A hollow rotor turns in a ball bearing, and this part stops it from lifting out. It turns with the rotor, on the underside.

Interfaces, in mm, with the rotor's lower face as datum:
- The bearing's inner race lies flush with that face: 30 inside, 34.2 outside, edges chamfered by 0.3. The fixed shoulder round it starts at 39 across.
- The rotor has three screw bosses for 2 mm screws, at radius 12.1, 120° apart.
- A power coil in the rotor, 15.6 inside and 19.7 outside, is also flush and should be backed up.
- A fixed coil, 14 across, passes through the middle at assembly.
- A fixed circuit board lies 3.8 below.

The two coils work at 100 kHz. Pulling at the turret or a crash loads the part with up to 5 N. 300 a year.

A metal ring this close to the coils would act as a shorted turn, heat up and take power. I use acetal sheet and laser-cut it, as the part is flat.

The outside is 32.6 mm. It reaches 1 mm under the race's flat face, inside the chamfer, and stays 3.2 mm from the fixed shoulder. The middle opening is 16 mm: the fixed coil passes with 1 mm all round, while the ring still covers most of the turning coil's lower face and backs up its bond.

Height is tight. 1.5 mm of ring and 1.66 mm of screw head leave 0.6 mm to the circuit board, so a 2 mm sheet would all but touch. Three screws share 5 N, under 2 N each, which 1.5 mm carries easily.

The screw holes are 2.4 mm, loose enough for bosses made by another process, with about 3 mm of material on both sides.

The model, in CadQuery:

```python
"""Inner retainer, drawn on its underside; its top, at z = 1.5, meets the rotor's lower face."""

import math
import cadquery as cq

M2_LOOSE = 2.4
INNER_SCREW_R = 12.1
SCREW_START = 30
RETAINER_T = 1.5
INNER_RETAINER = (16, 32.6)


def polar(r, degrees):
    return r * math.cos(math.radians(degrees)), r * math.sin(math.radians(degrees))


def three(r, start=SCREW_START):
    return [polar(r, start + 120 * k) for k in range(3)]


diameters = INNER_RETAINER
screw_r = INNER_SCREW_R

ring = (
    cq.Workplane("XY")
    .circle(diameters[1] / 2)
    .circle(diameters[0] / 2)
    .pushPoints(three(screw_r))
    .circle(M2_LOOSE / 2)
    .extrude(RETAINER_T)
)

result = ring
```
